Each of five finger brakes on a haptic glove needs a removable side, 250 a year, that carries the outer ends of two pins and closes the brake against dust. With x forward from the rear, z up from the floor and depth outward from the mid-plane, the body is 50 mm long and 22.5 high, its nose leans back by 6 toward the top and is rounded there to a radius of 12, and it ends at depth 6.8; pins of 3 mm at (35, 11.5) and 2 mm at (23.3, 14.7) end at depth 7 and bring up to 75 and 48 N, and turning parts reach depth 4.9. Screws of 1.7 mm enter posts at (5, 18.3) and (18, 18.3), depth 2, and the sill at (44.7, 2.7), depth 5, where a pocket from x = 41.9 to 47.5 can take forward pull; a 2.4 mm hole lies at (3.5, 2), a 0.8 mm board from x = 1.6 to 27.6 reaches depth 6.6 at z = 3.9, and a 6.5 mm strip leaves the nose at z = 4.8. For this side's flank of the strip's mouth the body is open from x = 43.5 forward, from z = 4.8 to 7.5 and from depth 3.55 outward.

A 1.2 mm plate closes the side, but it is too thin to hold pins. Bosses of 7 and 6 mm rise inward to depth 5.1, which leaves 0.2 mm to the turning parts. Their seats go right through the plate and hold the pins over 1.9 mm; between the lead-in and the pin's own 0.5 mm chamfer the larger bears 75 / (3 x 1.1) = 23 MPa, which nylon stands. Blind seats that end just where the pins do would not serve: a stock 14 mm pin may be 0.5 mm longer and would hold the plate off the body, and the point of a 3.1 mm drill would all but pierce the 1 mm floor. In the open seats the longest pin still ends 0.5 mm below the outer face, and a dab of silicone over each pin keeps the dust out. A stock pin may also be 0.5 mm shorter; it would end at depth 6.5 and bear 75 / (3 x 0.6) = 42 MPa, too near the 48 or so at which printed nylon breaks. So the pins must be measured, and none under 14 mm used.

The screws should not carry the forward pull in shear. A key 5.4 mm long and 1.8 deep drops into the sill's pocket and bears on its front with about 8 MPa. A 2.2 mm peg locates the rear. Above the key, the cheek forms one flared flank of the strip's mouth, and a ridge with a slot holds the board's edge.

Posts, ridge and key all stand on one face, so a mould could form them, but at 250 a year it would hardly pay. I print the piece in PA12 and drill the two pin seats to size, right through. The screw heads are sunk below the outer face, clear of the next finger's unit.

The model, in CadQuery:

```python
"""Arch cheek: the removable side of the brake's housing, the arch. Depth outward from the mid-plane runs along -y."""

import math
import cadquery as cq

ARCH_L = 50
ARCH_W = 16
ARCH_H = 22.5
ARCH_RAKE = 6
ARCH_R = 12
ARCH_WALL = 1.2
ARCH_IN = ARCH_W / 2 - ARCH_WALL
CHEEK_SCREWS = [(5, 18.3), (18, 18.3)]
CHEEK_SCREW_Y = -6.2
CHEEK_PEG, CHEEK_PEG_D, CHEEK_PEG_L, NOSE_SCREW, NOSE_SCREW_Y = (3.5, 2), 2.2, 2.2, (44.7, 2.7), -6.4
SILL_X, CHEEK_KEY, KEY_PLAY = 42, (47.4, -5), 0.1  # the key passes the strip's pull from the cheek to the floor: its front, its inner face
MOUTH_X, THROAT_X, THROAT_W, FLARE_R, ROOF_END, ROOF_GAP, MOUTH_H = 43.6, 45, 7.2, 8, 46.5, 1, 2.6  # fairlead of the strip
FINGER_BOARD, BOARD_PLAY = (1.6, 27.6, 13.2, 3.9, 0.8), 0.25  # from, to, width, underside, thickness
STRIP_T = 0.5
COIL_GAP = 0.1
COIL_HALVES = 5
SPOOL_AT, SPOOL_PIN_D, PIN_D, PIN_L, PIN_PLAY = (35, 11.5), 3, 2, 14, 0.1
DRUM_D = 10
DRUM_W = 7
LEAD_IN = 0.3
BUSH_PROUD = 0.2
RATCHET_D = 18
RATCHET_T = 1.2
GULLET_R = 0.5
GULLET_DEPTH = 0.9
PAWL_ANGLE = 120
PAWL_L = 8.5
BOSS_FACE = -DRUM_W / 2 - RATCHET_T - BUSH_PROUD - 0.2  # where the cheek's bosses end
COIL_STEP = (STRIP_T + COIL_GAP) / 2
EXIT_Z = SPOOL_AT[1] - DRUM_D / 2 - (COIL_HALVES - 1) * COIL_STEP - STRIP_T
PITCH_R = RATCHET_D / 2 - GULLET_DEPTH + GULLET_R
PAWL_AT = (SPOOL_AT[0] + PITCH_R * math.cos(math.radians(PAWL_ANGLE)) - PAWL_L * math.sin(math.radians(PAWL_ANGLE)),
           SPOOL_AT[1] + PITCH_R * math.sin(math.radians(PAWL_ANGLE)) + PAWL_L * math.cos(math.radians(PAWL_ANGLE)))


def across(at, y=0):
    """A place in an arch whose z points to the cheek, and whose x and y are the arch's x and z."""
    return cq.Workplane("XZ", origin=(at[0], y, at[1]))


def span(x0, x1, y0, y1, z0, z1):
    """A block between these faces."""
    return cq.Workplane().box(x1 - x0, y1 - y0, z1 - z0, centered=False).translate((x0, y0, z0))


CLEAR = {1.6: 1.8, 1.7: 1.9, 2.2: 2.4}
HEAD_ROOM = {1.7: 3.6, 2.2: 4.6}
MOUTH_TOP = EXIT_Z + MOUTH_H


def arch_slab(y, thickness):
    """The arch's outline from the side, as a slab outward from y."""
    return (
        across((0, 0), y)
        .polyline([(0, 0), (ARCH_L, 0), (ARCH_L - ARCH_RAKE, ARCH_H), (0, ARCH_H)])
        .close()
        .extrude(thickness)
        .edges("|Y and >Z").edges(">X")
        .fillet(ARCH_R)
    )


def mouth():
    """The strip's way out: over a round sill, under a roof that keeps it flat, between two flanks that flare to 30 degrees"""
    way = (
        across((0, 0), ARCH_IN - 1)
        .polyline([(SILL_X, EXIT_Z), (ARCH_L - 2.5, EXIT_Z), (ARCH_L, EXIT_Z - 2), (ARCH_L, MOUTH_TOP + 1),
                   (ROOF_END, MOUTH_TOP + 1), (ROOF_END, EXIT_Z + ROOF_GAP), (SILL_X, EXIT_Z + ROOF_GAP)])
        .close()
        .extrude(2 * (ARCH_IN - 1))
        .edges(cq.selectors.NearestToPointSelector((ARCH_L - 2.5, 0, EXIT_Z)))
        .fillet(3)
    )
    flanks = (
        cq.Workplane()
        .pushPoints([(THROAT_X, side * (THROAT_W / 2 + FLARE_R)) for side in (-1, 1)])
        .circle(FLARE_R)
        .extrude(ARCH_H)
    )
    return way.cut(flanks)


def cheek_key():
    """What the cheek has of the sill: a key round its screw, and one flank of the mouth"""
    front, face = CHEEK_KEY
    key = span(SILL_X, front, -ARCH_IN, face, 0, EXIT_Z + 1)
    flank = span(MOUTH_X, ARCH_L, -ARCH_IN, -THROAT_W / 2 - 0.05, EXIT_Z + KEY_PLAY, MOUTH_TOP)
    return key.union(flank)


x0, x1, width, low, thick = FINGER_BOARD
peg = across(CHEEK_PEG, -ARCH_IN).circle(CHEEK_PEG_D / 2).extrude(-CHEEK_PEG_L).faces(">Y").edges().chamfer(0.4)
cheek = (
    arch_slab(-ARCH_IN, ARCH_WALL)
    .union(peg)
    .union(cheek_key().intersect(arch_slab(0, ARCH_W)).cut(mouth()))
    .union(span(7, x1 + 1.2, -ARCH_IN, 0.9 - ARCH_IN, ARCH_WALL + 0.3, low + thick + 1.2))  # groove for the board
    .cut(span(x0, x1 + BOARD_PLAY / 2, -(width + BOARD_PLAY) / 2, 0, low, low + thick + BOARD_PLAY))
)
for at in CHEEK_SCREWS:
    cheek = cheek.union(across(at, -ARCH_IN).circle(2.7).extrude(-(ARCH_IN - 2)))
for at, y in [(at, CHEEK_SCREW_Y) for at in CHEEK_SCREWS] + [(NOSE_SCREW, NOSE_SCREW_Y)]:  # the spool's pin lies between the screws
    cheek = cheek.cut(across(at, y + 5).circle(CLEAR[1.7] / 2).extrude(10))
    cheek = cheek.cut(across(at, y).circle(HEAD_ROOM[1.7] / 2).extrude(4))
for at, pin in ((SPOOL_AT, SPOOL_PIN_D), (PAWL_AT, PIN_D)):  # seats of the two pins, right through: a stock pin may be 0.5 longer
    lead_in = cq.Solid.makeCone(pin / 2 + LEAD_IN, pin / 2, LEAD_IN, cq.Vector(at[0], BOSS_FACE, at[1]), cq.Vector(0, -1, 0))
    cheek = (
        cheek
        .union(across(at, BOSS_FACE).circle(pin / 2 + 2).extrude(ARCH_IN + BOSS_FACE))
        .cut(across(at, BOSS_FACE).circle((pin + PIN_PLAY) / 2).extrude(PIN_L))
        .cut(cq.Workplane(obj=lead_in))
    )

result = cheek
```
